Needed: 3,000 seals a year for the fixed divider in a swinging-vane air motor. The seal stops air crossing between divider, chamber and turning hub.

- Groove: runs all round the divider in the plane of the shaft axis, 2 mm wide and 1.8 mm deep from the surfaces to be sealed. Its floor encloses a 5.4 × 16.4 mm rectangle with 1.5 mm corners.
- Fixed surfaces: 28 mm bore and two flat end walls 20 mm apart, corner radius 1.5 mm.
- Moving surface: rubber-covered hub, 10 mm in diameter, widening to 13 mm over the last 2.5 mm at each end; it swings up to 190°.
- The bore has a joint 7 mm from mid-length, where it opens by 0.4 mm on the radius, to 28.8 mm in diameter, tapering over 1.2 mm each way.
- Air on either side, up to 0.7 MPa, proof 1.05 MPa; greased once; 5 to 60 °C.

Air comes from both sides, so a plain symmetrical frame does better than a one-way lip. Nitrile suits air, grease and this temperature range.

The frame stands 0.3 mm past every surface that it seals, and its inside is 0.15 mm small all round so that it grips the groove floor. Its free depth is therefore 2.25 mm in a 1.8 mm groove, a squeeze of 20 per cent. Rubber keeps its volume, so the frame is only 1.4 mm wide in the 2 mm groove and can spread. Chamfers of 0.35 mm narrow the sealing band.

The outline follows the hub's sloping ends and bulges into the opened joint in the bore; a straight edge would leave a leak there. It is compression moulded with the parting at one side face, which keeps flash off the sealing band.

The part in CadQuery (millimetres):

```python
"""Stopper seal."""

import cadquery as cq

collar_len = 3.5
housing_sunk = 2  # pilot depth in the collar
joint_z = housing_sunk - collar_len
joint_recess_depth = 1.5
split_z = joint_z + joint_recess_depth
bore_d, chamber_len, chamber_corner = 28, 20, 1.5
chamber_z = -7
flare, flare_len = 0.4, 1.2  # lead-in at the mouth of each half; the vane's lips and the stopper seal are moulded to follow it
half_chamber = chamber_len / 2
hub_d = 10  # over the rubber
skirt_d = 13
skirt_len = 2.5
groove_depth = 1.8
frame_t, frame_squeeze, frame_grip = 1.4, 0.3, 0.15


def chamber_outline(inner, grow):
    """The chamber's half section from a radius outward, grown or shrunk on its three walls."""
    r, z = bore_d / 2 + grow, half_chamber + grow
    split = split_z - chamber_z
    mouths = [(r, split - flare_len), (r + flare, split), (r, split + flare_len)]
    return [(inner, -z), (r, -z), *mouths, (r, z), (inner, z)]


def stopper_land(depth=groove_depth):
    """The section of the stopper inside its seal groove."""
    return (
        cq.Workplane("XZ")
        .center((hub_d + bore_d) / 4, 0)
        .rect((bore_d - hub_d) / 2 - 2 * depth, chamber_len - 2 * depth)
        .extrude(frame_t, both=True)
        .edges("|Y")
        .fillet(chamber_corner)
    )


hub_r, hub_z = hub_d / 2 - frame_squeeze, chamber_len / 2 - skirt_len
along_hub = [(hub_r, hub_z), (hub_r, -hub_z)]
seal = (
    cq.Workplane("XZ")
    .polyline([*chamber_outline((skirt_d - frame_squeeze) / 2, frame_squeeze), *along_hub])
    .close()
    .extrude(frame_t / 2, both=True)
    .faces(">Z or <Z")
    .edges(">X")
    .fillet(chamber_corner + frame_squeeze)
    .faces("|Y")
    .edges()
    .chamfer(frame_squeeze + 0.05)
    .cut(stopper_land(groove_depth + frame_grip))
)

result = seal
```
